In a two-tier patch panel, the upper tier must slide out to the rear so that an installer can reach the terminals below. This part carries that tier. Datum: the plane on which its boards' pads rest is z = 0; y = 0 is the panel's front face.

- Three pads and boards centred at x = 0 and ±142.4, each held by M3 screws at ±31.8, y = 39 and ±55.65, y = 60. The pads are 2 mm thick, with openings 4.8 mm wide round the screws.
- It runs between walls 435.2 mm apart, which end at y = 65.
- Supports below: ledges at z = -1.35, from x = ±211.8 outward, y = 17 to 58; two props at z = -1.5, x = ±71.2, y = 55 to 60; jack ribs at z = -1.4 near the front.
- Two M4 spacers, tops at z = -5.4, x = ±216, y = 95. It is fastened there and earthed through them.
- Lower terminals reach z = -5.4 up to y = 57.
- 24 cables, 25 N in all, are tied at its rear. The punch-down tool pushes with 100 N.
- At most 115 mm deep and 450 mm wide; 20,000 a year.

The supports leave 1.35 mm below the pads, so the sheet is 1.2 mm and the remaining 0.15 mm goes to the powder coat on its underside and on the ledges. It is DC01 steel from a progressive die.

The deck is 434 mm wide, 0.6 mm clear of each wall, and its front corners are rounded to 3 mm so that it finds its way in. It stays flat as far as y = 76, well behind the ledges and the lower terminals, which anything hanging lower would catch. Behind that it steps down 4.2 mm, which puts the shelf's underside on the spacers, and the two bends stiffen the rear.

Plain 1.2 mm sheet would give an M3 screw less than two and a half turns. Tapped collars 1.1 mm high raise that to 2.3 mm of thread. The shelf's rear edge is cut into 24 tabs, 16 mm apart, each with a 6 mm neck and a 14 mm head, so a tie can't slip off. Pairs of small holes in front give ties a second hold. The spacer holes are 4.5 mm, and the steel round them is masked for the earth bond.

The model, in FreeCAD:

```python
"""Tray. Its deck's top face lies at z = 0."""

import math

import FreeCAD as App
import Part
from FreeCAD import Vector

PANEL_H = 43.65
PANEL_D = 102
BLOCK_PITCH = 142.4
PORT_PITCH = 15.9
PORTS = 8
SCREW_Y = (39, 60)
TRAY_T, TRAY_R, DECK_W = 1.2, 0.6, 434
DECK_Y, DECK_LEAD, STEP, STEP_Y = 4.5, 3, 4.2, 76
SHELF_W, SHELF_Y, CORNER_R = 441, 83, 1
TABS, TAB_PITCH, TAB_HEAD, TAB_GAP, TIE_SLOT = 24, 16, 5, 2, (10, 3)
TIE_HOLE, TIE_SPAN, TIE_Y = (3, 2.5), 6, 87
OPENING, OPENING_Y = (7, 22), 45.5
TAP_H = 1.1  # tapped collars for the boards' screws
POST_X, POST_Y = 216, 95
POST_HOLE = 4.5
RIB_Z = 12
M3 = 3


def row(count, pitch):
    return [(i - (count - 1) / 2) * pitch for i in range(count)]


BLOCK_X = row(3, BLOCK_PITCH)
PORT_X = row(PORTS, PORT_PITCH)
WEB_X = row(PORTS - 1, PORT_PITCH)
FRONT_SCREWS = [(x, SCREW_Y[0]) for x in (WEB_X[1], WEB_X[-2])]
BOARD_SCREWS = FRONT_SCREWS + [(x, SCREW_Y[1]) for x in (PORT_X[0], PORT_X[-1])]
TAB_GAPS, TIE_X = row(TABS + 1, TAB_PITCH), row(TABS + 2, TAB_PITCH)
BETWEEN_X = row(2, BLOCK_PITCH)  # between the boards
TAPS = [(bx + x, y) for bx in BLOCK_X for x, y in BOARD_SCREWS]

MID = TRAY_T / 2
BEND = MID * math.tan(math.radians(22.5))  # shift of the sheet's corners at its 45 degree bends
TOP = [(DECK_Y, 0), (STEP_Y + BEND, 0), (STEP_Y + STEP + BEND, -STEP), (PANEL_D, -STEP)]
BOTTOM = [
    (PANEL_D, -STEP - TRAY_T),
    (STEP_Y + STEP - BEND, -STEP - TRAY_T),
    (STEP_Y - BEND, -TRAY_T),
    (DECK_Y, -TRAY_T),
]
TEE = [(TAB_GAP / 2, 0), (TAB_GAP / 2, -TAB_HEAD), (TIE_SLOT[0] / 2, -TAB_HEAD), (TIE_SLOT[0] / 2, -TAB_HEAD - TIE_SLOT[1])]


def prism(points, direction):
    """Solid swept from a closed polygon."""
    return Part.Face(Part.makePolygon(points + points[:1])).extrude(direction)


def upright_edges(shape):
    return [e for e in shape.Edges if e.BoundBox.ZLength > 1]


def rounded_holes(points, size):
    """Cutters for rectangular holes with rounded corners."""
    width, length = size
    cutters = []
    for x, y in points:
        box = Part.makeBox(width, length, PANEL_H, Vector(x - width / 2, y - length / 2, -RIB_Z))
        cutters.append(box.makeFillet(MID, upright_edges(box)))
    return cutters


def round_holes(points, diameter):
    return [Part.makeCylinder(diameter / 2, PANEL_H, Vector(x, y, -RIB_Z)) for x, y in points]


# the bent sheet
sheet = prism([Vector(-SHELF_W / 2, y, z) for y, z in TOP + BOTTOM], Vector(SHELF_W, 0, 0))
for (y, z), radius in [
    (TOP[1], TRAY_R + TRAY_T),
    (TOP[2], TRAY_R),
    (BOTTOM[1], TRAY_R + TRAY_T),
    (BOTTOM[2], TRAY_R),
]:
    corner = Vector(0, y, z)
    edge = min(sheet.Edges, key=lambda e: (e.CenterOfMass - corner).Length)
    sheet = sheet.makeFillet(radius, [edge])

# the outline of the deck and its cable shelf
outline = [
    (-DECK_W / 2, DECK_Y),
    (DECK_W / 2, DECK_Y),
    (DECK_W / 2, SHELF_Y),
    (SHELF_W / 2, SHELF_Y),
    (SHELF_W / 2, PANEL_D),
    (-SHELF_W / 2, PANEL_D),
    (-SHELF_W / 2, SHELF_Y),
    (-DECK_W / 2, SHELF_Y),
]
plan = prism([Vector(x, y, -RIB_Z) for x, y in outline], Vector(0, 0, PANEL_H))
plan = plan.makeFillet(CORNER_R, [e for e in upright_edges(plan) if e.CenterOfMass.y > DECK_Y + 0.01])
plan = plan.makeFillet(DECK_LEAD, [e for e in upright_edges(plan) if e.CenterOfMass.y < DECK_Y + 0.01])

collars = [Part.makeCylinder((M3 + TRAY_T) / 2, TAP_H, Vector(x, y, 0)) for x, y in TAPS]

# these leave a T-tab for each cable's tie
half_tee = [(TAB_HEAD, TAB_GAP), (TAB_HEAD, 0), *TEE]
tee_outline = half_tee + [(-x, y) for x, y in reversed(half_tee)]
tee = prism([Vector(x, y, -RIB_Z) for x, y in tee_outline], Vector(0, 0, PANEL_H))
tee = tee.makeFillet(CORNER_R, [
    e for e in upright_edges(tee)
    if e.CenterOfMass.y < -TAB_GAP or abs(e.CenterOfMass.x) < TAB_GAP
])
tees = [tee.translated(Vector(x, PANEL_D, 0)) for x in TAB_GAPS]

tie_holes = rounded_holes([(x + dx, TIE_Y) for x in TIE_X for dx in row(2, TIE_SPAN)], TIE_HOLE)
openings = rounded_holes([(x, OPENING_Y) for x in BETWEEN_X], OPENING)
screw_holes = round_holes(TAPS, M3)
post_holes = round_holes([(-POST_X, POST_Y), (POST_X, POST_Y)], POST_HOLE)

tray = (
    sheet.common(plan)
    .fuse(collars)
    .cut(tees + tie_holes + openings + screw_holes + post_holes)
    .removeSplitter()
)

result = tray
Part.show(result)
```
